Rear cover of a motor, over its encoder and wiring. Origin: shaft axis at the open front face, z rearwards, y up, in mm. It stays within an 86 square and may be 85 long.

- It closes on a flat gasket, with bare metal contact at the corners for earth. Four M5 screws from the front, on a 69.6 square, reach z = 11.2.
- Through the top: three M12 sockets, thread M16 x 1.5, hexagon 19, and one M23 receptacle with a body of 19.8, a 26 square flange and M2.5 screws on a 20 square.
- Inside: encoder and plug reach z = 17. A board 72 x 37 has M3 screws at (±31.5, 7.5), (31.5, −19.5) and (−10.5, −19.5); its parts stand 25 forward and 3 back.
- An M4 earth screw.

The air is dusty. Fitters remove it for repairs. 5,000 a year.

The connectors settle the length. Two rows fit on top at z = 20.5 and 46, with the M23's flange ending at 59, so the housing is 60 mm long.

It is die cast in A380, which gives posts, ribs and cored holes in one shot at this volume. A slide forms the top with its four ports, so that face has no draft and the connector flanges sit flat. The other sides have 0.75°.

At the mouth the top wall is 5 mm, for more than three turns of M16 x 1.5, and the other walls are 3.5 mm. Ribs under the M23 give its small screws 5.5 mm of thread. Four posts 8 mm high hold the board clear of the end wall, with cored holes for thread-forming screws, and a fifth takes the earth screw.

The corners are full for the first 19 mm, which houses M5 threads 12.6 mm deep for repeated opening, and step in behind. The mouth is faced after painting, so it seals flat and carries the earth.

CAD program (CadQuery, mm):

```python
"""Housing."""

import math
import cadquery as cq

FRAME, CORNER_R = 86, 7
HALF = FRAME / 2
MOUNT_SQUARE = 69.6
DRAFT_IN = 3
HOUSING_L, BLOCK_L, NOTCH, NOTCH_R, EDGE_R, END_R, STEP_R = 60, 19, 30.5, 4, 3, 1.5, 2
HOUSING_DRAFT, ROOM_DRAFT = 0.75, 1.3
WALL, TOP_WALL, END_WALL, CAP_BOSS_R = 3.5, 5, 3, 6.5
POST_D, POST_H, EARTH_AT = 7, 8, (-30.5, 18.5)
CAP_TAP = (5, 0.8, 12.6, 15)
M23_TAP = (2.5, 0.45, 5.5, 6.4)
POST_HOLE, EARTH_HOLE, FORMED_DEPTH, FORMED_TAPER = 2.87, 3.82, 7.5, 0.7  # cored for DIN 7500 screws
PORT_X, FRONT_ROW, REAR_ROW = 14, 20.5, 46
M12_AT = [(-PORT_X, FRONT_ROW), (PORT_X, FRONT_ROW), (PORT_X, REAR_ROW)]
M12_THREAD = 16
M23_AT = (-PORT_X, REAR_ROW)
M23_SQUARE = 20
M23_HOLE = 20
POST_TOP = HOUSING_L - END_WALL - POST_H
BOARD_SCREWS = [(-31.5, 7.5), (31.5, 7.5), (-31.5, -19.5), (10.5, -19.5)]


def slope(degrees):
    return math.tan(math.radians(degrees))


def turned(point, degrees):
    c, s = math.cos(math.radians(degrees)), math.sin(math.radians(degrees))
    return (point[0] * c - point[1] * s, point[0] * s + point[1] * c)


def four(point):
    return [turned(point, 90 * k) for k in range(4)]


MOUNT_HOLES = four((MOUNT_SQUARE / 2, MOUNT_SQUARE / 2))
POSTS = [(-x, y) for x, y in BOARD_SCREWS]
M23_SCREWS = [(M23_AT[0] + a, M23_AT[1] + b) for a, b in four((M23_SQUARE / 2, M23_SQUARE / 2))]


def level(z):
    return cq.Workplane("XY", origin=(0, 0, z))


def rim(part, z):
    """The edges that lie flat at height z."""
    return part.edges().filter(
        lambda e: abs(e.BoundingBox().zmin - z) < 1e-3 and abs(e.BoundingBox().zmax - z) < 1e-3
    )


def tapped_holes(tap, places):
    """Blind holes that run into -z of each place: the thread at its major diameter, then the tap drill."""
    d, pitch, thread, drilled = tap
    core = (d - pitch) / 2
    hole = (
        cq.Workplane("XZ")
        .polyline([(0, 0), (d / 2, 0), (d / 2, -thread), (core, -thread), (core, -drilled), (0, -drilled - core * slope(20))])
        .close()
        .revolve(360, (0, 0, 0), (0, 1, 0))
        .val()
    )
    return cq.Compound.makeCompound([hole.moved(place) for place in places])


def from_front(points, z):
    return [cq.Location((x, y, z), (180, 0, 0)) for x, y in points]


def from_top(points):
    return [cq.Location((x, HALF, z), (-90, 0, 0)) for x, z in points]


def within(d):
    return cq.selectors.BoxSelector((-d, -d, -1), (d, d, 1))


def opening(side, corner_r):
    """The space inside the walls, less a square at each corner."""
    centre = side + HALF / 2
    return (
        cq.Sketch()
        .push([(0, (WALL - TOP_WALL) / 2)])
        .rect(FRAME - 2 * WALL, FRAME - WALL - TOP_WALL)
        .push(four((centre, centre)))
        .rect(HALF, HALF, mode="s")
        .reset()
        .vertices(within(side + 1))
        .fillet(corner_r)
        .reset()
        .vertices(-within(HALF - TOP_WALL - 0.1))
        .fillet(EDGE_R)
        .reset()
    )


def housing_mouth():
    """The housing's opening: inside its walls and the bosses of the four cap screws."""
    return opening(MOUNT_SQUARE / 2 - CAP_BOSS_R, CAP_BOSS_R)


def housing_block(length):
    """A slide forms the top, which therefore has no draft."""
    inset = HALF - length * slope(HOUSING_DRAFT)
    side_view = (
        cq.Workplane("YZ")
        .polyline([(-HALF, 0), (HALF, 0), (HALF, length), (-inset, length)])
        .close()
        .extrude(HALF, both=True)
    )
    return (
        cq.Workplane("XZ")
        .polyline([(-HALF, 0), (HALF, 0), (inset, length), (-inset, length)])
        .close()
        .extrude(HALF, both=True)
        .intersect(side_view)
        .edges("not #Z")
        .fillet(CORNER_R)
    )


def housing_skin():
    """Square at the mouth, with rounded steps at the corners, and a cross behind them."""
    corners = rim(housing_block(BLOCK_L), BLOCK_L).fillet(STEP_R)
    centre = NOTCH + HALF / 2
    notches = (
        cq.Sketch()
        .push(four((centre, centre)))
        .rect(HALF, HALF)
        .reset()
        .vertices()
        .fillet(NOTCH_R)
        .reset()
    )
    skin = housing_block(HOUSING_L).cut(
        level(BLOCK_L - 2 * STEP_R).placeSketch(notches).extrude(HOUSING_L, taper=-HOUSING_DRAFT)
    )
    skin = (
        skin.edges()
        .filter(
            lambda e: e.BoundingBox().zlen > 1
            and e.BoundingBox().zmin > 1
            and max(abs(e.Center().x), abs(e.Center().y)) > HALF - 2
        )
        .fillet(EDGE_R)
    )
    return rim(skin, HOUSING_L).fillet(END_R).union(corners)


def housing_core():
    """All that the die's core forms: the room, less posts and ribs, and the cored screw holes."""
    floor, step, side = HOUSING_L - END_WALL, BLOCK_L - END_WALL, NOTCH - END_WALL
    cross = opening(side + 0.3, NOTCH_R + END_WALL)
    rib_from = REAR_ROW - M23_SQUARE / 2 - 3
    narrowing = (floor - rib_from) * slope(ROOM_DRAFT)
    # ribs under the M23's screws
    ribs = (
        cq.Sketch()
        .push([(M23_AT[0] + M23_SQUARE / 2, HALF - 2.5)])
        .rect(6.5 - 2 * narrowing, 12 - 2 * narrowing)
        .push([(M23_AT[0] - M23_SQUARE / 2 - 3, HALF - 2.5)])
        .rect(12.5 - 2 * narrowing, 12 - 2 * narrowing)
        .reset()
        .vertices()
        .fillet(2.5 - narrowing)
        .reset()
    )
    room = (
        level(0)
        .placeSketch(cross)
        .extrude(floor, taper=ROOM_DRAFT)
        .cut(level(POST_TOP).pushPoints(POSTS).circle(POST_D / 2).extrude(POST_H, taper=-DRAFT_IN))
        .cut(level(POST_TOP).pushPoints([EARTH_AT]).circle(4.5).extrude(POST_H, taper=-DRAFT_IN))
        .cut(level(rib_from).placeSketch(ribs).extrude(floor - rib_from, taper=-ROOM_DRAFT))
    )
    return (
        rim(room, floor)
        .fillet(0.8)
        .union(level(0).placeSketch(housing_mouth()).extrude(step, taper=ROOM_DRAFT))
        .union(level(POST_TOP).pushPoints(POSTS).circle(POST_HOLE / 2).extrude(FORMED_DEPTH, taper=FORMED_TAPER))
        .union(level(POST_TOP).pushPoints([EARTH_AT]).circle(EARTH_HOLE / 2).extrude(FORMED_DEPTH, taper=FORMED_TAPER))
    )


top = cq.Workplane("XZ", origin=(0, HALF, 0))
housing = (
    housing_skin()
    .cut(housing_core())
    .cut(top.pushPoints(M12_AT).circle(M12_THREAD / 2).extrude(TOP_WALL + 4))
    .cut(top.pushPoints([M23_AT]).circle(M23_HOLE / 2).extrude(TOP_WALL + 6))
    .cut(tapped_holes(M23_TAP, from_top(M23_SCREWS)))
    .cut(tapped_holes(CAP_TAP, from_front(MOUNT_HOLES, 0)))
)

result = housing
```
